Design the retainer that keeps a 5.8 kg slide-in battery on its plug at the back of a mobile robot. With the middle of the pack's lower rear edge as datum, two steel brackets 28 mm wide stand with their faces 40 mm further back, each with an M4 thread 91 mm to the side and 31 mm up. The pack's handle is 110 mm wide, reaches 28 mm back and rises to 18 mm; the leads of a rear panel pass between the pack and that panel. Foam presses the pack lightly backwards, and the worst load is the pack's own 57 N when the robot is laid on its back. A technician removes the part at each battery change. Volume is 800 a year.

The pack's face lies 40 mm in front of the threads, so the bar is a hat: two ears on the brackets, and a middle that reaches forward to the pack. It is laser cut from DC01, bent four times and zinc plated.

- The middle is 146 mm wide and passes between the brackets with 4 mm a side. Its hollow back leaves room for the leads.
- It is 18 mm high and starts 22 mm above the pack's underside, so it clears the handle by 4 mm.
- As a plain beam between screws 182 mm apart, it sees 57 N × 182 mm / 4 = 2,600 N mm. In 3 mm sheet that is 96 MPa. In 2 mm it would be 216 MPa, above the 140 MPa that DC01 can be relied on to stand.
- One M4 hole in each ear means two screws at a battery change.

The model, in CadQuery:

```python
"""Battery bar. A hat behind the battery that keeps it on its plug. Its origin lies on the face that looks at the battery, 31 mm above the middle of the pack's lower rear edge; y points backwards and z up."""

import cadquery as cq

CLEAR = {2: 2.4, 3: 3.4, 4: 4.5, 5: 5.5, 6: 6.6}
BRACKET_T = 3
BATTERY_L = 256
BATTERY_Y = 76
BAR_Y = BATTERY_Y + BATTERY_L / 2
BAR_H = 18
BAR_W = 146
BAR_L = 196
DOCK_Y = 256
DOCK_DEPTH = 12
DOCK_SCREW = (91, 32)

DOCK_FRAMES = [(way * DOCK_SCREW[0], 0) for way in (-1, 1)]

ear = DOCK_Y - DOCK_DEPTH - BAR_Y
inner = BAR_W / 2 - BRACKET_T
hat = [(-BAR_L / 2, ear), (-BAR_W / 2, ear), (-BAR_W / 2, 0), (BAR_W / 2, 0), (BAR_W / 2, ear), (BAR_L / 2, ear)]
back = [
    (BAR_L / 2, ear + BRACKET_T),
    (inner, ear + BRACKET_T),
    (inner, BRACKET_T),
    (-inner, BRACKET_T),
    (-inner, ear + BRACKET_T),
    (-BAR_L / 2, ear + BRACKET_T),
]

part = cq.Workplane("XY").polyline(hat + back).close().extrude(BAR_H / 2, both=True)

# Bends: the inside radius is one thickness
part = part.edges("|Z and (not (<X or >X or <Y or >Y))").fillet(BRACKET_T)
part = part.edges("|Z and (<Y or >Y) and (not (<X or >X))").fillet(2 * BRACKET_T)

# Ear corners
part = part.edges("|Y and (<X or >X)").fillet(4)

# Screw holes in the ears
screws = (
    cq.Workplane("XZ", origin=(0, ear + BRACKET_T, 0))
    .pushPoints(DOCK_FRAMES)
    .circle(CLEAR[4] / 2)
    .extrude(BRACKET_T)
)
result = part.cut(screws)
```
